Six of these per machine, 18,000 a year, carry a centrifuge's floating motor and rotor, about 0.2 kg, and must let it sway at least 1.5 mm sideways and spring back after a push by hand. Each sits on one face of a 2.5 mm steel plate, in an 11.4 mm hole that it shares with its twin from the other face, and surrounds a fixed post about 6 mm wide. Measured from the plate's face, a fixed stop lies 5.5 mm away, either a flat ceiling or a 12 mm washer. The rotor runs at 7,800 rpm, and the drive's own critical speeds must lie well below that.

Sideways softness with a sure return calls for a cup: its rim is held in the plate and its top surrounds the post. The 11.8 mm neck is 0.4 mm tight in the hole and 1.2 mm long, so two fit in a 2.5 mm plate. A 13.8 mm flange rests on the plate's face.

The cup's side is about 1 mm thick and stands clear of the post, which gives 1.7 mm of sway before they meet. Its top is a thick, shallow cone that returns from a push instead of staying folded in. The free height of 5.8 mm is squeezed by 0.3 mm against the stop, so nothing rattles.

Chloroprene at 40 Shore A should put the critical speeds near 2,200 and 3,500 rpm, still to be tested. The piece is pressed in a simple mould that parts at the flange, with no undercut.

The model, in FreeCAD:

```python
"""Isolator. A cup, with its rim in the plate's hole and its top round the post. The top is a thick, shallow cone that springs back from any push."""

import FreeCAD as App
import Part
from FreeCAD import Vector

ISOLATOR_D, ISOLATOR_NECK, ISOLATOR_BORE, ISOLATOR_H = 13.8, 11.8, 9.8, 5.8
POST_D = 5.8
ISOLATOR_INSIDE = [(POST_D / 2 + 0.2, ISOLATOR_H), (POST_D / 2 + 0.2, 4.6), (ISOLATOR_BORE / 2 - 0.1, 3.9), (ISOLATOR_BORE / 2, -1.2)]

neck, top = ISOLATOR_NECK / 2, POST_D / 2 + 1
profile = ISOLATOR_INSIDE + [(neck - 0.3, -1.2), (neck, -0.8), (neck, 0), (ISOLATOR_D / 2, 0), (ISOLATOR_D / 2, 1), (neck, 1), (neck - 0.1, 4.5), (top, ISOLATOR_H)]
points = [Vector(r, 0, z) for r, z in profile]
face = Part.Face(Part.makePolygon(points + points[:1]))
isolator = face.revolve(Vector(0, 0, 0), Vector(0, 0, 1), 360)

result = isolator
Part.show(result)
```
